The left side of an instrument's bridge carries a hand-turned hub and one end of a 10 mm guide rod. From the hub's axis, the rod lies 2 mm behind and 31 mm above; the back wall's end is centred 39 mm behind, with M5 threads at heights -1 and 40 mm and 4 mm dowels standing out 9.5 mm at 8 and 25 mm. The hub runs in a bush 36 mm outside and 16 mm long, and its face turns 18.2 mm outside the wall's end. A 3 mm pin on that face, at 21 mm radius and standing out 3.5 mm, must be stopped after 135°, from 50° above level in front over the top, against 290 N; a 4.9 mm friction pad with its spring, 14.2 mm long together, presses on the face at 21.5 mm radius. 40 a year.

Rod and hub must stay parallel, so one 18 mm plate holds both bores, machined in one setting. That thickness fills the space to the hub, less 0.2 mm of running gap.

The stop is a groove 3.4 mm wide and 4 mm deep in the outer face. Its ends catch the pin exactly 135° apart. 290 N on 3 × 3.3 mm is about 29 MPa, which aluminium carries. The groove leaves a wall of only 1.3 mm to the bush's bore; it is backed by the bush.

The pad's blind hole, 5 mm wide and 14 mm deep, lies below the groove's rear end, out of the pin's way.

The dowel holes are 0.04 mm over size, so that the cheek slips on and off the wall. Screw heads are sunk from outside, clear of the hub. An M5 thread from the top takes the guide rod's set screw.

Milled 6061-T6, anodised black, needs no casting pattern for 40 a year.

CAD program (FreeCAD, mm):

```python
"""Left cheek."""

import math

import FreeCAD as App
import Part
from FreeCAD import Vector

DOWN = Vector(0, 0, -1)
CLEAR = {2: 2.4, 2.5: 2.9, 3: 3.4, 4: 4.5, 5: 5.5}
LEAD_IN = 0.3
SLIP = 0.04
FOOT_H = 5
BASE_T = 12
BASE_TOP = FOOT_H + BASE_T
FRAME_GRIP = 6.5
STAND_H = 129
BRIDGE_TOP = 212
BRIDGE_Z = BASE_TOP + STAND_H
CHEEK_T, CHEEK_FRONT, CHEEK_CHIN, CHEEK_BEVEL = 18, -73, 141, (5, 8)
FLOOR_FRONT = -32
FLOOR_REAR = 7
FLOOR_T = 12
WALL_Y, WALL_T, WALL_Z = -9, 10, BRIDGE_Z + FLOOR_T
WALL_REAR = WALL_Y + WALL_T / 2
CHEEK_SCREWS, CHEEK_DOWELS = (165, 206), (174, 191)  # heights
DOWEL_D, DOWEL_L = 4, 20
SHAFT_D = 10
PIVOT_Y, PIVOT_Z = -46, 197
HUB_Y, HUB_Z = -48, 166
HUB_BUSH = (32, 36, 16)
LEVER_UP = 50
LEVER_SWING = 135
STOP_R = 21
STOP_D = 3
STOP_GROOVE = (3.4, 4)
PAD_R = 21.5
PAD_ANGLE = 205
PAD_HOLE = (5, 14)


def round_hub(radius, angle):
    """y, z of a point about the hubs' axis; the angle runs from the front over the top."""
    return HUB_Y - radius * math.cos(math.radians(angle)), HUB_Z + radius * math.sin(math.radians(angle))


def drilled(at, into, d, depth, head=None, eased=False):
    """A plain hole; head is a counterbore's diameter and depth, and eased gives it a lead-in."""
    tools = [Part.makeCylinder(d / 2, depth, at, into)]
    if head:
        tools.append(Part.makeCylinder(head[0] / 2, head[1], at, into))
    if eased:
        tools.append(Part.makeCone(d / 2 + LEAD_IN, d / 2, LEAD_IN, at, into))
    return tools


def tapped(at, into, d, depth):
    """A through thread of that depth."""
    return drilled(at, into, d, depth)


def reamed(at, into, d, depth, through=False):
    """An H7 hole with a lead-in."""
    tools = drilled(at, into, d, depth, eased=True)
    if not through:
        tools.append(Part.makeCylinder(core_of(d) / 2, depth + 1, at, into))
    return tools


def for_frame_screw(at, into, thickness):
    return drilled(at, into, CLEAR[5], thickness, (9.5, thickness - FRAME_GRIP))


def core_of(d):
    """The drill that goes before a reamer."""
    return round((d - (0.2 if d > 4 else 0.1)) * 20 + 0.01) / 20


def cheek_holes(side):
    """A cheek's origin lies on its inner face, on the hubs' axis."""
    out, inward, face = Vector(side, 0, 0), Vector(-side, 0, 0), side * CHEEK_T
    pad_y, pad_z = round_hub(PAD_R, PAD_ANGLE)
    tools = reamed(Vector(0, PIVOT_Y - HUB_Y, PIVOT_Z - HUB_Z), out, SHAFT_D, CHEEK_T, True)
    for z in CHEEK_DOWELS:
        tools += reamed(Vector(0, WALL_Y - HUB_Y, z - HUB_Z), out, DOWEL_D + SLIP, DOWEL_L / 2)
    for z in CHEEK_SCREWS:
        tools += for_frame_screw(Vector(face, WALL_Y - HUB_Y, z - HUB_Z), inward, CHEEK_T)
    tools += drilled(Vector(face, pad_y - HUB_Y, pad_z - HUB_Z), inward, *PAD_HOLE)
    tools += tapped(Vector(face / 2, PIVOT_Y - HUB_Y, BRIDGE_TOP - HUB_Z), DOWN, 5, BRIDGE_TOP - PIVOT_Z - 3)
    return tools


side = -1

outline = [(CHEEK_FRONT, CHEEK_CHIN), (FLOOR_FRONT, BRIDGE_Z), (FLOOR_REAR, BRIDGE_Z), (FLOOR_REAR, WALL_Z), (WALL_REAR + 2, BRIDGE_TOP),
           (CHEEK_FRONT + CHEEK_BEVEL[0], BRIDGE_TOP), (CHEEK_FRONT, BRIDGE_TOP - CHEEK_BEVEL[1])]
spare = math.degrees((STOP_GROOVE[0] - STOP_D) / 2 / STOP_R)

points = [Vector(0, y - HUB_Y, z - HUB_Z) for y, z in outline]
part = Part.Face(Part.makePolygon(points + points[:1])).extrude(Vector(side * CHEEK_T, 0, 0))
part = part.cut(Part.makeCylinder(HUB_BUSH[1] / 2, CHEEK_T, Vector(0, 0, 0), Vector(side, 0, 0)))
part = part.makeChamfer(LEAD_IN, [e for e in part.Edges if isinstance(e.Curve, Part.Circle)])


def on_groove(radius, angle, past=0):
    """A point on the outer face; past goes on from there along the tangent."""
    c, s = math.cos(math.radians(angle)), math.sin(math.radians(angle))
    return Vector(side * CHEEK_T, radius * c - past * s, radius * s + past * c)


# the groove whose ends stop the hub's pin
start = 180 - LEVER_UP - LEVER_SWING + spare
end = start + LEVER_SWING - 2 * spare
middle = (start + end) / 2
half = STOP_GROOVE[0] / 2
groove = Part.Wire([
    Part.Arc(on_groove(STOP_R + half, start), on_groove(STOP_R + half, middle), on_groove(STOP_R + half, end)).toShape(),
    Part.Arc(on_groove(STOP_R + half, end), on_groove(STOP_R, end, half), on_groove(STOP_R - half, end)).toShape(),
    Part.Arc(on_groove(STOP_R - half, end), on_groove(STOP_R - half, middle), on_groove(STOP_R - half, start)).toShape(),
    Part.Arc(on_groove(STOP_R - half, start), on_groove(STOP_R, start, -half), on_groove(STOP_R + half, start)).toShape(),
])
part = part.cut(Part.Face(groove).extrude(Vector(-side * STOP_GROOVE[1], 0, 0)))

for tool in cheek_holes(side):
    part = part.cut(tool)

result = part
Part.show(result)
```
